On our screwdriving robot the head runs along a beam, and rubber buffers catch it if it overruns. At the right end the buffers would sit too far back, so each needs something to hold it out from the beam's end cap.

Take the cap's inner face as datum. At the end of its stroke the head's carriage stops 55 mm from it. The buffer is 15 mm high and 12 across, has an M4 stud 6 long, and should stand 1 mm clear of the carriage. The cap is aluminium, 12 thick, with an M4 thread 8.5 deep on the buffer's axis. Keep within 7 mm of that axis, because a cover's screw port runs alongside.

In the worst crash each buffer pushes along its axis with about 1.7 kN. It's dry indoors. We need 800 a year, two per machine.

The length follows from the gap: 55 less 15 for the buffer and 1 of clearance leaves 39 mm. I make it a plain round post, 12 mm across like the buffer, so the buffer's whole foot is backed and the post stays inside the 7 mm limit.

It is turned from free-cutting steel and blackened. One end has an M4 stud 6 mm long for the cap, the other an M4 hole 8 mm deep for the buffer's 6 mm stud.

The push must go through the shoulder and not the thread. A relief 3.1 across and 1.3 long beside the shoulder lets the thread run out, so the shoulder seats flat. The ring between 12 and 4 mm has 100 mm², so 1.7 kN presses on the aluminium with 17 MPa. The section round the buffer's hole is the same. There are no spanner flats, so the post is gripped on its outside for tightening.

CAD program (OpenSCAD, mm):

```openscad
// Buffer post. Holds a buffer out from the right beam cap to the end of the head's stroke
// Z runs along the post toward the carriage, from 0 at the buffer's foot; the cap's inner face lies at z = -39.

$fn = 96;

BEAM_X = [-264, 311];
Y_STROKE = 400;
PICKUP_SPARE = 3;  // of the stroke lies left of TOOL_X, the head's zero
BLOCK = [42, 32];
BLOCK_PITCH = 62;
CARRIAGE_HALF = (BLOCK_PITCH + BLOCK[0]) / 2;
// a pair meets each end of a carriage, and takes 6.7 J in 4 mm
BUFFER_D = 12;
BUFFER_H = 15;
BUFFER_STUD = 6;
BUFFER_GAP = 1;
BUFFER_ROOM = BUFFER_H + BUFFER_GAP;
POST_RELIEF = [3.1, 1.3];
TOOL_X = -193;
BUFFER_POST = BEAM_X[1] - BUFFER_ROOM - (TOOL_X - PICKUP_SPARE + Y_STROKE + CARRIAGE_HALF);

// A body of revolution about Z through corners [diameter, z].
module turned(profile) {
    rotate_extrude()
        polygon([for (c = profile) [c[0] / 2, c[1]]]);
}

tip = -BUFFER_POST - BUFFER_STUD;
floor_z = -BUFFER_STUD - 2;
neck = POST_RELIEF[0];
relief = POST_RELIEF[1];

turned([
    [0, tip], [3.2, tip], [4, tip + 0.4],
    [4, -BUFFER_POST - relief], [neck, -BUFFER_POST - relief], [neck, -BUFFER_POST],
    [BUFFER_D, -BUFFER_POST], [BUFFER_D, 0],
    [4, 0], [4, floor_z], [0, floor_z]
]);
```
